- Last mechanical stop for a robot's waist. It may be ruined by one overrun, but must spare both castings.
- Heights are from the robot's underside.
- Held in the turning frame, 285 from the waist axis, in a blind socket of 45. The socket's mouth is at 344, in a spot face 56 wide, and its roof at 414. The casting around the spot face hangs down to 341.
- An M8 x 35 screw comes down through the roof, which is 19 thick.
- Strikes a fixed lug 80 wide, whose top is at 262.
- Overrun energy about 4 kJ, from either side.
- To be changed, it drops straight down over a well whose floor is at 122, then comes out sideways.
- Hosed down now and then.
- 1,000 a year, plus spares.

This pin absorbs energy by bending, so it needs a tough steel and a plain round section that works the same from both sides. Tempered 42CrMo4 bar of this size yields at 650 MPa or more. At 45 mm its full plastic moment is then at least 45³ / 6 x 650 = 9.9 kN m, and 4 kJ bends it by 0.4 rad, or 23°, at most.

It is turned to 44.96 mm, a sliding fit, and fills the socket for 70 mm. The length is 209 mm, which puts the tip at 205, well below the lug's top. Lowered by 73 mm to leave the socket and pass under the casting around it, the tip stands at 132 and clears the well's floor by 10 mm.

The lowest 45 mm taper by 4 mm in radius. An M8 thread in the top, 20 mm deep, takes the holding screw, which carries little more than the pin's weight.

The model, in build123d:

```python
"""Stop pin."""

import math
from collections import namedtuple
from build123d import *

STOCK = 3  # on cast faces that are machined
LEAD_IN = 0.8
SLIP = 0.04  # a sliding fit
PITCH = {3: 0.5, 4: 0.7, 5: 0.8, 6: 1, 8: 1.25, 10: 1.5, 12: 1.75, 16: 2, 20: 2.5, 24: 3}


def four(x, y, at=(0, 0)):
    return [(at[0] + i * x, at[1] + j * y) for i, j in ((1, 1), (-1, 1), (-1, -1), (1, -1))]


def corners(points):
    """Wheels for the corners (x, y, radius) of an anticlockwise polygon."""
    wheels = []
    for before, (x, y, r), after in zip(points[-1:] + points, points, points[1:] + points[:1]):
        a, b = ((Vector(*p[:2]) - Vector(x, y)).normalized() for p in (before, after))
        centre = Vector(x, y) + (a + b) * (r / abs(a.cross(b).Z))
        wheels.append((centre.X, centre.Y, math.copysign(r, -a.cross(b).Z)))
    return wheels


def belt(wheels, inset=0.0, z=0.0):
    """Lines and arcs anticlockwise round wheels (x, y, radius); a negative radius is a hollow."""
    wheels, runs, edges = [(Vector(x, y, z), r - inset) for x, y, r in wheels], [], []
    for (a, ra), (b, rb) in zip(wheels, wheels[1:] + wheels[:1]):
        turn = math.atan2((b - a).Y, (b - a).X) - math.acos((ra - rb) / (b - a).length)
        out = Vector(math.cos(turn), math.sin(turn))
        runs.append((a + out * ra, b + out * rb))
    for (p, q), (following, _) in zip(runs, runs[1:] + runs[:1]):
        edges.append(Edge.make_line(p, q))
        if (following - q).length > 1e-6:
            edges.append(Edge.make_tangent_arc(q, q - p, following))
    return Wire(edges)


def spun(points, at=(0, 0)):
    """A solid of revolution through (radius, z) or (radius, z, rounding), about an upright axis."""
    outline = belt(corners([(*p, 0)[:3] for p in points])) if any(len(p) > 2 for p in points) else Wire.make_polygon(points)
    return Pos(*at) * Rot(0, 0, 7) * Solid.revolve(Plane.XZ * Face(outline), 360, Axis.Z)


Cut = namedtuple("Cut", "kind name side level points d depth inner pitch frame", defaults=(STOCK, 0, None, None))
SIDES = {"+X": (1, 0, 0), "-X": (-1, 0, 0), "+Y": (0, 1, 0), "-Y": (0, -1, 0), "+Z": (0, 0, 1), "-Z": (0, 0, -1)}


def mouths(cut):
    """A plane at each mouth of the cut, its z toward the tool."""
    axis = "XYZ".index(cut.side[1])
    planes = [Plane((*p[:axis], cut.level, *p[axis:]), SIDES["+Y" if axis == 0 else "+X"], SIDES[cut.side]) for p in cut.points]
    return planes if cut.frame is None else [Plane(cut.frame * plane.location) for plane in planes]


def tap_drill(cut):
    """Pitch, drill and drilled depth of a tapped hole."""
    pitch = cut.pitch or PITCH[cut.d]
    return pitch, round(cut.d - pitch + 0.01, 1), cut.inner or cut.depth + 3 * pitch


def cutter(cut):
    r, inner, depth = (cut.d / 2 if cut.kind != "flat" else 0), cut.inner / 2, cut.depth
    point = math.tan(math.radians(31))
    mouth = [(r, -LEAD_IN), (r + LEAD_IN + 0.2, 0.2), (0, 0.2)]
    if cut.kind == "flat":
        return Solid.extrude(Face(belt(corners([(*p, inner) for p in four(cut.d[0] / 2, cut.d[1] / 2)]))), (0, 0, depth + 1))
    if cut.kind == "slot":
        return Solid.extrude(Face(belt([(0, r - inner, r), (0, inner - r, r)], z=-depth)), (0, 0, depth + 1))
    if cut.kind == "tap":
        _, drill, drilled = tap_drill(cut)
        core = [(drill / 2, -drilled), (drill / 2, -depth)] if drilled > depth else [(drill / 2, -depth)]
        return spun([(0, -drilled - drill / 2 * point), *core, (r, -depth), (r, 1), (0, 1)])
    return spun({
        "face": [(0, 0), (r, 0), (r, depth + 1), (0, depth + 1)],
        "spigot": [(inner, 0), (r, 0), (r, depth + 0.2), (inner - LEAD_IN - 0.2, depth + 0.2), (inner, depth - LEAD_IN)],
        "channel": [(inner, -depth), (r, -depth), (r, 1), (inner, 1)],
        "recess": [(0, -depth), (r, -depth), *(mouth if inner else [(r, 1), (0, 1)])],
        "bore": [(0, -depth), (r, -depth), *mouth],
        "line": [*[(x, -depth - z) for x, z in mouth[::-1]], *mouth],
        "groove": [(0, -depth), (r, -depth), (r, 0), (0, 0)],
    }.get(cut.kind, [(0, -depth - r * point), (r, -depth), (r, 1), (0, 1)]))


def machine(cuts):
    """Takes the cuts off the part that is being built."""
    for cut in cuts:
        tool = cutter(cut)
        add([plane.location * tool for plane in mouths(cut)], mode=Mode.SUBTRACT)


Turned = namedtuple("Turned", "start outside inside chamfer cone", defaults=((), 0.5, None))


def contour(piece, inside=False):
    """(radius, z) along the outside or the bore, with a chamfer on every edge that stands out."""
    steps, way, c = (piece.inside, -1, piece.chamfer) if inside else (piece.outside, 1, piece.chamfer)
    points, z0 = [], piece.start
    for k, (d, z1) in enumerate(steps):
        first, last = (not 0 <= j < len(steps) or way * (d - steps[j][0]) > 2 * c for j in (k - 1, k + 1))
        points += [(d / 2 - way * c, z0), (d / 2, z0 + c)] if first else [(d / 2, z0)]
        points += [(d / 2, z1 - c), (d / 2 - way * c, z1)] if last else [(d / 2, z1)]
        z0 = z1
    if piece.cone and not inside:
        points[:2] = [*[(r - piece.cone[0], z) for r, z in points[:2]], (points[1][0], piece.start + piece.cone[1])]
    return points


def half_section(piece):
    bore = contour(piece, True) or [(0, piece.start), (0, piece.outside[-1][1])]
    return Plane.XZ * Face(Wire.make_polygon(contour(piece) + bore[::-1]))


STOP_D = 45
STOP_Z = (205, 344)
STOP_SOCKET, STOP_SCREW = 70, (8, 35)
STOP_PIN = Turned(STOP_Z[0], [(STOP_D - SLIP, STOP_Z[1] + STOP_SOCKET)], chamfer=2, cone=(4, 45))
STOP_PIN_CUTS = [Cut("tap", "holding screw", "+Z", STOP_Z[1] + STOP_SOCKET, [(0, 0)], STOP_SCREW[0], 20)]
piece = STOP_PIN
cuts = STOP_PIN_CUTS

with BuildPart() as part:
    revolve(half_section(piece), Axis.Z)
    machine(cuts)

result = part.part
```
